- Pin of the folding hinge between a gimbal's handle and its arm. It also holds a stack of disc springs squeezed.
- Positions run along the pin from the hinge's middle plane.
- The holes in the arm, the two cam plates and the cheek on the nut's side are 4.1 mm; the springs' bore is 4.2. The other cheek has an 11 mm bore round the springs, open to the outside.
- Springs: 10 mm across, seated at +6.75. They must be 2.25 high there, where they press with 130 N; at 1.9 high they press with 190 N.
- Captive M3 nut, 2.4 thick, its seat at -7.3.
- Trims cover both ends at ±10.3; nothing may touch them.
- The arm turns 120° round it, by hand. Allow 100 N across it.
- Assembly must not depend on how hard the fitter tightens.
- Dry use, 100,000 a year.

The springs gain (190 - 130)/0.35 = 171 N per millimetre, so a pin tightened by feel would give every hinge a different click. A shoulder screw settles it. The 4 mm shank is 16.3 mm long, from the nut's seat at -7.3 to the head at +9.0, and is drawn tight on the nut. A length error of 0.1 mm then shifts the force by only 17 N.

The head is 8 mm across, which covers the springs' inner edge, and 1.2 high, so it ends 0.1 under the trim. A 2 mm hexagon socket drives it. The M3 end is 2.8 mm long and stops 0.2 short of the other trim.

Under the shoulder, a 2.3 mm neck lets the shoulder meet the nut squarely. It is the weakest section: 190 N over 4.15 mm² is 46 MPa, before tightening. Plain C10C is enough, headed in two blows, with thread and neck rolled, then nickel plated.

CAD program (CadQuery, mm):

```python
"""Hinge pin. A shoulder screw. Its shoulder is drawn tight on the nut, so its length alone sets the springs.

z = 0 is the head's underside, 9.0 from the hinge's middle plane; the head lies toward +z, the thread toward -z.
"""

import math
import cadquery as cq

HINGE_PIN = 4
PIN_HEAD, PIN_HEAD_H, PIN_KEY, PIN_KEY_DEPTH, PIN_THREAD, PIN_THREAD_L, PIN_NECK = 8, 1.2, 2, 1.4, 3, 2.8, (2.3, 0.8)
NUT_SEAT = 7.3
PLATE_T = 1.5
PLATE_FLOOR = 3.1
LOBE_H = 0.5
LOBE_RAMP = 10
DETENT_TURN = 7
DETENT_LIFT = LOBE_H * DETENT_TURN / LOBE_RAMP
DISCS_FITTED = 2.25
DISC_SEAT = PLATE_FLOOR + 2 * (PLATE_T + LOBE_H) - DETENT_LIFT
PIN_SEAT = DISC_SEAT + DISCS_FITTED

PIN_SHANK = PIN_SEAT + NUT_SEAT

r, tip, (neck, neck_l) = PIN_THREAD / 2, -PIN_SHANK - PIN_THREAD_L, PIN_NECK

pin = (
    cq.Workplane("XZ")
    .polyline([
        (0, PIN_HEAD_H),
        (PIN_HEAD / 2, PIN_HEAD_H),
        (PIN_HEAD / 2, 0),
        (HINGE_PIN / 2, 0),
        (HINGE_PIN / 2, -PIN_SHANK),
        (neck / 2, -PIN_SHANK),
        (neck / 2, -PIN_SHANK - neck_l),
        (r, -PIN_SHANK - neck_l),
        (r, tip + 0.3),
        (r - 0.3, tip),
        (0, tip),
    ])
    .close()
    .revolve(360, (0, 0), (0, 1))
    .faces(">Z")
    .edges()
    .fillet(0.3)
)

key = (
    cq.Workplane("XY", origin=(0, 0, PIN_HEAD_H))
    .polygon(6, PIN_KEY / math.cos(math.pi / 6))
    .extrude(-PIN_KEY_DEPTH)
)

result = pin.cut(key)
```
